- A wheel hub turns on two 6003 ball bearings on a fixed 17 mm axle. This part keeps their inner rings apart.
- The hub's shoulders hold the outer rings' facing sides 43 mm apart.
- Each inner ring's face reaches from 17 to 22.8 mm in diameter.
- Between the bearings the rotating hub has a 30 mm bore.
- One M8 screw in the axle's end clamps rings and spacer in a row; allow 15 kN.
- The bearings are sealed, but damp may reach the space between them.
- Yearly need: 400.

Length is the size that matters. At 43 mm the inner rings stand as far apart as the outer ones, so the clamp screw can be tightened fully without loading the balls sideways.

I use steel tube, 22 mm outside and 18 mm inside. It slides over the axle with 0.5 mm all round, bears only on the inner rings, and clears the turning hub by 4 mm.

At its chamfered ends 105 mm² bear on the rings, so 15 kN gives 143 MPa. S355 takes that with a margin of about 2.5.

Starting from tube leaves little turning. Both ends are faced parallel to length, and the outer edges get 0.3 mm chamfers. It is blackened and oiled against damp.

CAD program (build123d, mm):

```python
"""Bearing spacer."""

from build123d import *

TUBE_D, TUBE_WALL = 22, 2  # wall
HUB_L = 63
B6003 = (17, 22.8, 35, 10)


def half_section(*corners):
    """Half section of a turned piece through corners (diameter, z) or (diameter, z, chamfer)."""
    points = [Vector(c[0] / 2, c[1]) for c in corners]
    outline = []
    for k, (corner, p) in enumerate(zip(corners, points)):
        neighbours = (points[k - 1], points[(k + 1) % len(points)])
        outline += [p + (q - p).normalized() * corner[2] for q in neighbours] if len(corner) > 2 else [p]
    with BuildSketch(Plane.XZ) as section:
        Polygon(*outline, align=None)
    return section.sketch


length = HUB_L - 2 * B6003[3]
with BuildPart() as spacer:
    revolve(half_section((TUBE_D - 2 * TUBE_WALL, 0), (TUBE_D, 0, 0.3), (TUBE_D, length, 0.3), (TUBE_D - 2 * TUBE_WALL, length)), Axis.Z)

result = spacer.part
```
